- Carries a lighter's flint and its feed up through the petrol tank, with petrol outside and a dry bore.
- Heights are from the outer face of the bottom plate where the tube comes through.
- Holes of 5.1 mm, all in line: bottom plate at 0 to 0.6 mm, top plate at 35.5 to 36.1, bracket base at 36.1 to 37.0.
- The spark wheel's rim passes at 38.9 mm.
- The flint, 2.4 x 5 mm, slides up against the wheel as it wears.
- Behind it come a tip and a coil spring, each 2.3 mm across, pushing with up to 5 N.
- An M3.5 x 0.6 screw, 5 mm long under a 5.5 mm head, closes the tube at 0. A 1.7 mm peg runs 1.6 mm beyond its thread, inside the spring.
- Yearly need: 200,000.

Drawn C260 brass tube, sawn to length and tapped, gives a straight, leak-free bore without deep drilling. The outside is 5 mm, for a soldered gap of 0.05 mm in each of the three holes.

A bore of 2.6 mm gives the flint 0.2 mm of play, so it slides but stays upright. The tube is 38.5 mm long and ends 0.4 mm below the wheel, which supports the flint nearly to its tip without touching the teeth.

At the lower end the bore is opened to 2.9 mm for 7.5 mm and tapped M3.5 for 6 mm. Screw and peg together reach 6.6 mm, so they stay within the wider part. The wall is 1.2 mm over most of the length but only 0.75 mm beside the thread, which is the tube's weak place.

The part in FreeCAD (millimetres):

```python
"""Flint tube."""

import FreeCAD as App
import Part
from FreeCAD import Vector

TANK_H = 37.5
WELL_H = 1.4
PIVOT_H = 6.8
PIVOT_Z = TANK_H + PIVOT_H
WHEEL_D = 8
TUBE_D, TUBE_BORE, TUBE_TAP_L, TUBE_DRILL_L, TUBE_GAP = 5, 2.6, 6, 7.5, 0.4
TUBE_L = PIVOT_Z - WHEEL_D / 2 - TUBE_GAP - WELL_H
FLINT_M = 3.5
FLINT_PITCH = 0.6

tube = Part.makeCylinder(TUBE_D / 2, TUBE_L)
tube = tube.cut(Part.makeCylinder(TUBE_BORE / 2, TUBE_L))
tube = tube.cut(Part.makeCylinder((FLINT_M - FLINT_PITCH) / 2, TUBE_DRILL_L))
tube = tube.cut(Part.makeCylinder(FLINT_M / 2, TUBE_TAP_L))

result = tube
Part.show(result)
```
